- Handle arm of a wall-mounted hand coffee mill; 3,000 a year, in view, wiped with damp cloths.
- Datum: the shaft axis at the front of a 22 mm bush flange, on which the crank turns; z outward.
- Shaft: 7.92 mm square with rounded corners. It slides through the crank as the grind is set, its end moving from z 12.9 to 15.7. A 12 mm washer and a nut then press on the crank's front.
- Knob pin: 115.5 mm from the axis, parallel to it. Its 5.97 mm axle needs a seat 5 mm deep from the front, at z 16; behind that it has 8 mm of M5 stud.
- A stoneware globe, 96 mm across, is centred 97 mm above the axis at z −54. Pass it by 8 mm or more.
- Load: 100 N at the knob, in any direction across the shaft, 28 mm in front of the datum.

The hub's length comes from the shaft: the square reaches z 15.7, so a 16 mm hub keeps the washer on the crank. The hole is 8.00 mm square, broached from an 8.2 mm pilot, and its 11.3 mm diagonal hides under the washer.

Ductile iron stands a heave or a fall better than grey iron. It is sand-cast, parted through the middle of the arm, then faced, drilled, broached, tapped and painted. The hub's back, the square hole and the pin's seat and thread are masked, as 0.04 mm of paint on each wall of the square would take up all of the shaft's 0.08 mm play. The arm is S-shaped, 8 mm thick at a flat ridge, with bevelled flanks that leave the sand easily. It tapers from 16 to 9.5 mm wide, as bending falls toward the knob. Near the hub, 100 N × 108 mm on about 175 mm³ gives 62 MPa.

The arm's middle lies at z 9, so it passes the globe by 11 mm. The eye starts at z 3 and is the nearest point, at 10.1 mm. It has a 6 mm seat, 5 deep, and 8 mm of M5 thread behind.

The model, in CadQuery:

```python
"""Crank."""

import math

import cadquery as cq

STOCK = 1.5
DRAFT = 2
SQUARE = 8
SQUARE_PILOT_D = 8.2
CRANK_R, CRANK_ANGLE, HUB_R, HUB_TAPER, HUB_BLEND = 115.5, -12, 11, 10, 1.5
HUB_L, ARM_T, ARM_EDGE, ARM_Z, EYE_R, EYE_Z = 16, 8, 4, 9, 7.5, 3
ARM_PATH = [(1, 3), (11, 14), (28, 21), (45, 13), (56.5, -8), (66.5, -32), (85, -42), (104, -35.5)]
ARM_ROOT_W, ARM_END_W, RIDGE_W = 16, 9.5, 3.5
EYE = (CRANK_R * math.cos(math.radians(CRANK_ANGLE)), CRANK_R * math.sin(math.radians(CRANK_ANGLE)))
AXLE_D = 6
AXLE_IN_EYE = 5
STUD_D = 5
ON_FLOOR = (True, True, False)


def arm_section(plane, width):
    """A flat ridge on each face, bevelled flanks and round edges."""
    end = width / 2 - 1
    return (
        cq.Workplane(plane)
        .moveTo(end, -ARM_EDGE / 2)
        .threePointArc((width / 2, 0), (end, ARM_EDGE / 2))
        .lineTo(RIDGE_W / 2, ARM_T / 2)
        .lineTo(-RIDGE_W / 2, ARM_T / 2)
        .lineTo(-end, ARM_EDGE / 2)
        .threePointArc((-width / 2, 0), (-end, -ARM_EDGE / 2))
        .lineTo(-RIDGE_W / 2, -ARM_T / 2)
        .lineTo(RIDGE_W / 2, -ARM_T / 2)
        .close()
        .val()
    )


def crank_casting():
    """Parted through the middle of the arm, with stock on both faces of the hub and on the eye's front."""
    path, steps = cq.Edge.makeSpline([cq.Vector(*p) for p in (*ARM_PATH, EYE)]), 24
    sections = []
    for k in range(steps + 1):
        t = k / steps
        along = path.tangentAt(t)
        across = cq.Plane(
            origin=path.positionAt(t) + cq.Vector(0, 0, ARM_Z),
            xDir=cq.Vector(0, 0, 1).cross(along),
            normal=along,
        )
        sections.append(arm_section(across, ARM_ROOT_W + (ARM_END_W - ARM_ROOT_W) * t))
    casting = cq.Workplane(obj=cq.Solid.makeLoft(sections))

    for centre, radius, back in (((0, 0), HUB_R, -STOCK), (EYE, EYE_R, EYE_Z)):
        for end, taper in ((HUB_L + STOCK, HUB_TAPER), (back, DRAFT)):
            casting = casting.union(
                cq.Workplane("XY", origin=(*centre, ARM_Z))
                .circle(radius)
                .extrude(end - ARM_Z, taper=taper)
            )

    return (
        casting.edges()
        .filter(
            lambda e: e.geomType() == "BSPLINE"
            and all(HUB_R - 1.3 < math.hypot(p.x, p.y) < HUB_R + 0.1 for p in e.positions([0, 0.5, 1]))
        )
        .fillet(HUB_BLEND)
    )


crank = (
    crank_casting()
    .intersect(cq.Workplane("XY").box(3 * CRANK_R, 3 * CRANK_R, HUB_L, centered=ON_FLOOR))
    .copyWorkplane(cq.Workplane("XY", origin=(0, 0, HUB_L)))
    .pushPoints([(0, 0)])
    .hole(SQUARE_PILOT_D)
    .cut(cq.Workplane("XY").box(SQUARE, SQUARE, HUB_L, centered=ON_FLOOR))
    .pushPoints([EYE])
    .cboreHole(STUD_D, AXLE_D, AXLE_IN_EYE)
)

result = crank
```
